- Lifts one corner of a freestyle quadcopter, turning anticlockwise seen from above.
- Needed: 17.7 N of static thrust at 30,000 rpm, from 0.22 N m.
- It sits on a flat, serrated seat 10.4 mm across, on a 5 mm shaft. A lock nut with a 10.8 mm flange clamps it from above, and the shaft leaves room for a hub about 6 mm high.
- The nearest fixed part of the craft is 67.7 mm from the shaft's axis, at blade height. The motor may shift by up to 2 mm toward it.
- It hits grass and branches often, and should bend before it shatters.
- The maker can't fill walls under 1 mm in tough plastics.
- 2,000 a year.

Thrust asks for the largest disc that fits. A tip radius of 64.7 mm leaves 3.0 mm to the nearest part, so about 1 mm remains after the motor's shift. Three blades make use of the torque within that circle.

Polycarbonate bends before it breaks, and 2,000 a year suit a mould. The plastic enters on the axis and fills all blades alike, and the 5.1 mm bore is drilled afterwards.

At 30,000 rpm each blade pulls on its root with about 290 N. The section there is some 26 mm², so the pull alone gives about 11 MPa, and bending comes on top. The blade is therefore 2.8 mm thick at 11.6 mm radius and flares further into the hub. It thins to 1.05 mm near the tip, just above what the maker can fill. Only the edges are finer, the trailing one 0.35 mm.

The hub is 13 mm across and 6.2 mm high. Three curved pockets between the blades keep it from being one thick lump, which would sink as it cools.

CAD program (build123d, mm):

```python
"""Propeller CCW."""

import math
from functools import cache
from build123d import *

HUB_D, HUB_H, HUB_BORE, HUB_DRAFT, BLADES = 13, 6.2, 5.1, 1, 3
NOSE_SHARE, TRAILING_EDGE, CAMBER = 0.2, 0.35, 0.05
CORING_R, CORING_W, CORING_ARC, CORING_DEPTH = 4.5, 1.4, 30, 4.4  # between the blades, under the nut's flange
BLADE_TIP = [(64.6, -4.6, 3), (64.6, -1.2, 3), (57, 9, 0)]
BLADE = [(11.6, 5, -6, 5.4, 1.2, 2.8), (19.2, 5.9, -7.9, 6.2, 0.4, 2.1), (26.8, 6.1, -7.7, 6.5, 0.6, 1.7), (34.4, 5.8, -6.7, 6.4, 1.4, 1.4),
         (42, 5.1, -5.8, 6.2, 2.3, 1.25), (49.6, 4.1, -5.5, 5.8, 3, 1.15), (57.2, 2.4, -5.7, 5.4, 3.4, 1.1), (64.8, 0.1, -5.9, 5.1, 3.6, 1.05)]
BLADE_ROOT = [(4, 4.3, -4.8, 3.1, 2, 5.4), (5.9, 3.9, -4.7, 3.7, 1.8, 4.8), (7.8, 4.1, -5, 4.5, 1.5, 3.6), (9.7, 4.6, -5.5, 5, 1.4, 3.05), BLADE[0]]


def rounded(corners, plane=Plane.XY):
    """A polygon whose corners (x, y, radius) are filleted."""
    points, arcs = [Vector(*c[:2]) for c in corners], []
    for k, (p, corner) in enumerate(zip(points, corners)):
        back, ahead = (points[k - 1] - p).normalized(), (points[(k + 1) % len(points)] - p).normalized()
        radius, half = corner[2] if len(corner) > 2 else 0, math.radians(back.get_angle(ahead)) / 2
        if radius and half < 1.565:
            leg = radius / math.tan(half)
            arcs.append((p + back * leg, p + (back + ahead).normalized() * (radius / math.sin(half) - radius), p + ahead * leg))
        else:
            arcs.append((p,))
    edges = []
    for before, arc, p, q in zip(arcs[-1:] + arcs, arcs, points[-1:] + points, points):
        assert (arc[0] - before[-1]).dot(q - p) > 0, f"the fillets at {p} and {q} overlap"
        edges += [Edge.make_line(before[-1], arc[0])] + [Edge.make_three_point_arc(*arc) for _ in arc[2:]]
    with BuildSketch(plane) as sketch:
        add(Face(Wire(edges)))
    return sketch.sketch


def turned(points):
    """The half section (radius, z) of a round piece."""
    return rounded(points, Plane.XZ)


def camber_line(row, s):
    """The point (y, z) of a blade section's mean line; s runs from 0 at the leading edge to 1."""
    _, y0, y1, z0, z1, _ = row
    return y0 + (y1 - y0) * s, z0 + (z1 - z0) * s + 4 * CAMBER * (y0 - y1) * s * (1 - s)


def half_thickness(thickness, s):
    """An elliptical nose, and a taper from there to the trailing edge."""
    if s < NOSE_SHARE:
        return thickness / 2 * math.sqrt(1 - (1 - s / NOSE_SHARE) ** 2)
    return thickness / 2 - (thickness - TRAILING_EDGE) / 2 * ((s - NOSE_SHARE) / (1 - NOSE_SHARE)) ** 5


def blade_section(row):
    steps = [0.01, 0.04, 0.1, 0.2, 0.4, 0.6, 0.8, 1]
    upper, lower = ([Vector(camber_line(row, s)) + (0, way * half_thickness(row[-1], s)) for s in steps] for way in (1, -1))
    with BuildSketch(Plane.YZ.offset(row[0])) as sketch:
        with BuildLine():
            Spline(*reversed(upper), camber_line(row, 0), *lower)
            Line(lower[-1], upper[-1])
        make_face()
    return sketch.sketch


@cache
def blade():
    with BuildPart() as part:
        for rows in (BLADE_ROOT, BLADE):
            loft([blade_section(row) for row in rows])
        extrude(rounded([(0, -12), (60, -12), *BLADE_TIP, (0, 9)]), 10, mode=Mode.INTERSECT)
    return part.part


hand = 1

crown = HUB_D / 2 - HUB_H * math.tan(math.radians(HUB_DRAFT))
with BuildPart() as part:
    revolve(Rot(0, 0, 180) * turned([(0, 0), (HUB_D / 2, 0), (crown, HUB_H, 0.3), (0, HUB_H)]), Axis.Z)
    with PolarLocations(0, BLADES):
        add(blade())
    with BuildSketch(Plane.XY.offset(HUB_H)), PolarLocations(0, BLADES, 180 / BLADES):
        SlotArc(Edge.make_circle(CORING_R, start_angle=-CORING_ARC / 2, end_angle=CORING_ARC / 2), CORING_W)
    extrude(amount=-CORING_DEPTH, taper=HUB_DRAFT, mode=Mode.SUBTRACT)
    fillet(part.faces().filter_by(Plane.XY).group_by(Axis.Z)[1].edges(), 0.45)
    Hole(HUB_BORE / 2)
    if hand < 0:
        mirror(about=Plane.XZ, mode=Mode.REPLACE)

result = part.part
```
